A servo's most heavily loaded gear pin, 2.47 mm across, stands in a glass-filled nylon deck that is only 1.7 mm thick there. Give it a foot that spreads its load and keeps it upright.

The zero is the deck's upper face. At stall the pin pushes sideways with 220 N at this end. Its foot may reach down to −1.6 mm, because the motor's face lies at −1.7 mm. The deck's hole goes right through and will be moulded 0.8 % under your diameter. A 13 mm bearing sits 11.25 mm away, centre to centre; leave at least 1 mm of nylon between.

Right above, a steel gear with a 2.5 mm bore spins on the pin at 2,200 rpm, greased. Its lower face must run at 0.25 mm, clear of the nylon. The pin is never taken out again. We need 50,000 a year.

Pressed straight into the nylon, the 2.47 mm pin would bear on it with well over 50 MPa. A 7 mm bush spreads the same 220 N: with 1.1 mm of full contact between the chamfers, it is about 29 MPa. The bearing would allow 7.5 mm at most.

The body is 1.6 mm high. On top is a collar, 8 mm across and 0.25 mm high, with three jobs. It stops the bush at the right depth as it is pressed in, it helps to keep the pin upright, and it gives the gear a metal face to run on, clear of the nylon.

Brass runs well against hardened steel in grease, and C360 turns fast from bar. The bore is reamed to 2.45 mm, a 0.02 mm press fit on the pin, with both edges broken so that the pin starts straight. A 0.2 mm chamfer at the foot leads the bush into the deck.

CAD program (build123d, mm):

```python
"""Deck bush, drawn up from its foot: the deck's upper face, the brief's zero, is at z = 1.6 here."""

from build123d import *

MIDDLE_BORE = 2.5
PIN_PLAY = 0.03
PIN_GRIP = 0.02
BORE_BREAK = 0.1
MIDDLE_PIN_D = MIDDLE_BORE - PIN_PLAY
BUSH_CHAMFER = 0.2
DECK_BUSH_D, DECK_BUSH_H, COLLAR_D, COLLAR_H = 7, 1.6, 8, 0.25  # the first gear runs on this bush's collar


def level(z):
    return Plane.XY.offset(z)


def bore(d, start, end):
    """A reamed hole with both its edges broken."""
    r, mouth = d / 2, d / 2 + BORE_BREAK
    with BuildPart() as hole:
        with BuildSketch(Plane.XZ):
            Polygon((0, start), (mouth, start), (r, start + BORE_BREAK), (r, end - BORE_BREAK), (mouth, end), (0, end), align=None)
        revolve(axis=Axis.Z)
    return hole.part


with BuildPart() as bush:
    with BuildSketch():
        Circle(DECK_BUSH_D / 2)
    extrude(amount=DECK_BUSH_H)
    chamfer(bush.edges().group_by(Axis.Z)[0], BUSH_CHAMFER)
    with BuildSketch(level(DECK_BUSH_H)):
        Circle(COLLAR_D / 2)
    extrude(amount=COLLAR_H)
    add(bore(MIDDLE_PIN_D - PIN_GRIP, 0, DECK_BUSH_H + COLLAR_H), mode=Mode.SUBTRACT)

result = bush.part
```
